- Protects the entrance window of a space sensor while people work round it. It comes off before flight and must not be overlooked.
- Datum: the lower edge of the sensor case's front, at its middle. The front is flat, 200 mm wide and 206 mm high.
- Window: 70 mm across, centre 118 mm up.
- Two M4 threads lie behind the case's 2 mm wall, at 30 and 176 mm height, on the centre line. Their screws hold the case's front as well.
- The case stands on a foot that is level with the datum.
- Load: knocks from hands and tools.
- Clean hall, indoors.
- One a year.

A flat plate over the whole front protects the window and is easy to see. A small cap on the window alone would do for dust, but could be missed on a crowded platform, so I make the cover large and paint it red.

It is 200 × 200 mm, laser-cut from 2 mm 5052 aluminium. That is as wide as the case and leaves 3 mm free at top and bottom, so it does not rub on the foot. The corners have a radius of 6 mm to spare hands and gloves.

Two 4.5 mm holes, 146 mm apart on the centre line, use the threads that are already there; the sensor needs no extra ones. Once the cover is off, the same two screws must go back in before flight, as they also hold the case's front. The window's edge stays at least 65 mm inside the cover's sides and 50 mm below its top. A knock therefore lands on the plate and the case, not on the sensor.

The model, in build123d:

```python
"""Red cover. The origin is the middle of its back, 103 mm above the datum; y points up and z away from the case."""

from build123d import *

CASE_T = 2
CASES = {"large": (150, 200, 206), "medium": (120, 175, 156), "small": (80, 100, 126)}
COVER_SCREW = 30
CLEAR = {3: 3.4, 4: 4.5, 5: 5.5, 6: 6.6, 10: 11, 12: 14}


def plate(length, width, t, corner, *holes):
    with BuildPart() as part:
        with BuildSketch():
            RectangleRounded(length, width, corner)
            for d, places in holes:
                with Locations(*places):
                    Circle(d / 2, mode=Mode.SUBTRACT)
        extrude(amount=t)
    return part.part


_, width, height = CASES["large"]

result = plate(width, height - 6, CASE_T, 6, (CLEAR[4], [(0, COVER_SCREW - height / 2), (0, height / 2 - COVER_SCREW)]))
```
